At the end of a manipulator's forearm, a box tube 120 mm wide and 100 mm deep gives way to a narrower tongue with a round head, and an open step is left on each side. This part closes that step against dirt and snagged sleeves. Distances run back from the head's axis, depths down from the tube's top. The tube's end slopes from 70 mm at the top to 190 mm at the underside. The tongue is 102 mm wide, at depths of 8 to 58 mm, and the head is 140 mm across. Two 24 mm cross pins, dressed flush with the tube's sides at 200 and 300 mm, 33 mm deep, may be covered, but not half covered. It carries no planned load. Two hundred a year.

It is a cover and not a strut, so it is a flat 4 mm S355 plate, laser-cut and welded to the tube's side. One shape fits left and right when turned over.

The front edge is at 38 mm. There the plate, lying in line with the tube's side, just clears the round head. The top edge runs level at a depth of 12 mm, and the lower edge slopes from 62 to 112 mm, following the way the tube deepens behind its sloping end. The corners are rounded by 3 to 8 mm to spare sleeves, though the lowest one hangs 11 mm below the tube.

At the back the plate laps well over the tube, which gives the weld sound metal away from the tube's cut end. Its slanting rear edge covers the first pin completely and passes the second with about 1 mm to spare.

CAD program (CadQuery, mm):

```python
"""Nose cheek."""

import cadquery as cq

NOSE_CHEEK_T = 4

result = (
    cq.Workplane("XY")
    .polyline([(38, -62), (218, -112), (300, -12), (38, -12)])
    .close()
    .extrude(NOSE_CHEEK_T)
    .edges("|Z and (<X or >X)")
    .fillet(3)
    .edges("|Z and <Y")
    .fillet(8)
)
```
